An industrial computer stands low in the front of our wafer inspection station and needs a floor. It weighs 7 kg and its base is 172 x 340 mm.

Under it are steel frame tubes with level tops. Take x from the right face of the front post, y forward from the rear tube's back face:

- rear tube: x 115 to 190, y 0 to 30
- front tube: x 0 to 190, y 345 to 375
- lengthwise tubes: x 85 to 115, and x 160 to 190
- a tube from the left: y 150 to 180, ending at x = 85

The computer's centre is at x = 96, y = 198. Its base has M4 threads, 7 mm deep, 50 mm either side of that in x and 120 in y, to be reached from below. Stay within x 0 to 190 and y 0 to 375. People put their hands in here to plug in cables. One per station, 40 a year.

Tubes run under this floor, and no edge lies more than 83 mm beyond one. For 7 kg a flat plate is therefore enough, without folds. I make it 184 x 371 x 3 mm in S235, laser cut and welded on the tubes. At 40 a year that needs no tooling.

The plate starts 2 mm from the post, so it drops in without fitting. It reaches 3 mm in front of the computer and 28 behind it.

Four 4.5 mm holes match the computer's threads. All of them fall between the tubes, so the screw heads have room underneath. Through 3 mm of plate, an M4 x 8 screw enters the computer by 5 mm and does not touch the bottom of its 7 mm thread.

The corners have a 3 mm radius, and the straight outer edges are chamfered 0.3 mm on both sides, because hands pass them at the plugs. It is powder coated with the frame.

The model, in build123d:

```python
"""Floor tray. x starts at its left edge, 2 mm from the post's face, y at the rear tube's back face and z on the tubes' tops."""

from dataclasses import dataclass, replace
from itertools import combinations
from build123d import *

KNEE_Y = 650
EDGE_BREAK, SHORT_EDGE = 0.3, 15  # the chamfer on cut edges that hands meet, and the length under which an edge needs none
CLEARANCE = {2.5: 2.9, 3: 3.4, 3.5: 3.9, 4: 4.5, 5: 5.5, 6: 6.6, 8: 9, 10: 11}
CAP_HEAD = {2.5: 4.5, 3: 5.5, 3.5: 8, 4: 7, 5: 8.5, 6: 10, 8: 13}
Z = Vector(0, 0, 1)
ADD = Mode.ADD
CUT = Mode.SUBTRACT


def both(half):
    return -half, half


def grid(xs, ys, zs):
    """Every point with one of these x, y and z; each is a number or several."""
    xs, ys, zs = ([v] if isinstance(v, (int, float)) else v for v in (xs, ys, zs))
    return [(x, y, z) for x in xs for y in ys for z in zs]


def facing(origin, z_dir, x_dir=None):
    return Location(Plane(origin=origin, x_dir=x_dir, z_dir=z_dir))


def point_in(at, point):
    return (at * Pos(*point)).position


def way_in(at, way):
    return point_in(at, way) - at.position


def rod(starts, way, d, length, mode=ADD):
    """A cylinder from one point, or from each of a list."""
    with Locations(*[facing(p, way) for p in (starts if isinstance(starts, list) else [starts])]):
        Cylinder(d / 2, length, align=(Align.CENTER, Align.CENTER, Align.MIN), mode=mode)


def bore(starts, way, d, depth):
    rod(starts, way, d, depth, CUT)


def across(axis, span):
    """The sketch plane square to an axis; its u and v are the other two axes in the order x, y, z."""
    return {"x": Plane.YZ.offset(span[0]), "y": Plane.XZ.offset(-span[1]), "z": Plane.XY.offset(span[0])}[axis]


def prism(axis, outline, span, mode=ADD):
    """An outline of (u, v) or (u, v, corner radius), drawn out along an axis."""
    with BuildSketch(across(axis, span)) as section:
        Polygon(*[corner[:2] for corner in outline], align=None)
        for u, v, radius in (corner for corner in outline if len(corner) == 3):
            fillet(section.vertices().sort_by_distance((u, v, 0))[0], radius)
    extrude(section.sketch, span[1] - span[0], dir=across(axis, span).z_dir, mode=mode)


def slab(axis, u, v, span, radius, mode=ADD):
    """A rectangle with round corners, drawn out along an axis."""
    prism(axis, [(u[0], v[0], radius), (u[1], v[0], radius), (u[1], v[1], radius), (u[0], v[1], radius)], span, mode)


def break_edges(part, t):
    """Chamfers both sides of a sheet's cut outline; no hand meets the edges that face each other across a corner's gap."""
    openings = [edge for face in part.faces() for wire in face.inner_wires() for edge in wire.edges()]
    cut_faces = [face for face in part.faces().filter_by(GeomType.PLANE) if 2 * face.area < t * face.outer_wire().length]
    outline = [edge for face in cut_faces for edge in face.edges() if edge.length > SHORT_EDGE and edge not in openings]
    in_gaps = [edge for a, b in combinations(outline, 2) if 1.5 * t < (a.center() - b.center()).length < 2 * t for edge in (a, b)]
    chamfer([edge for edge in outline if edge not in in_gaps], EDGE_BREAK)


@dataclass
class Screws:
    """Like screws: `heads` lie on the outer face, `way` points out of it, `grip` is the thickness clamped, `sink` the counterbore."""
    d: float
    length: float
    heads: list
    way: Vector
    grip: float
    sink: float = 0
    kind: str = "Cap screw"

    @property
    def piece(self):
        return f"{self.kind} {'' if self.kind == 'Tapping screw' else 'M'}{self.d:g}x{self.length:g}"

    def at_depth(self, depth):
        return [Vector(*head) - self.way * depth for head in self.heads]

    def moved(self, at):
        return replace(self, heads=[point_in(at, head) for head in self.heads], way=way_in(at, self.way))

    def seen_from(self, at):
        return self.moved(at.inverse())


def clear(*sets):
    """Clearance holes and counterbores in the piece that the screws clamp."""
    for s in sets:
        bore(s.at_depth(0), -s.way, CLEARANCE[s.d], s.grip)
        if s.sink:
            bore(s.at_depth(0), -s.way, CAP_HEAD[s.d] + (0.5 if s.d < 4 else 1), s.sink)


SILL_Z = (75, 115)
POST = 60
KNEE_POST_Y = KNEE_Y - POST / 2
FRONT_POST_X = 560
TRAY_AT = Pos(FRONT_POST_X + POST / 2 + 2, KNEE_POST_Y, SILL_Z[1])
TRAY_T = 3
COMPUTER_AT = TRAY_AT * Pos(94, 198, TRAY_T)


def floor_screws(x, y):
    return Screws(4, 8, grid(both(x), both(y), -TRAY_T), -Z, TRAY_T)


COMPUTER_SCREWS = floor_screws(50, 120)

with BuildPart() as part:
    slab("z", (0, 184), (0, 371), (0, TRAY_T), 3)
    clear(COMPUTER_SCREWS.moved(COMPUTER_AT).seen_from(TRAY_AT))
    break_edges(part, TRAY_T)

result = part.part
```
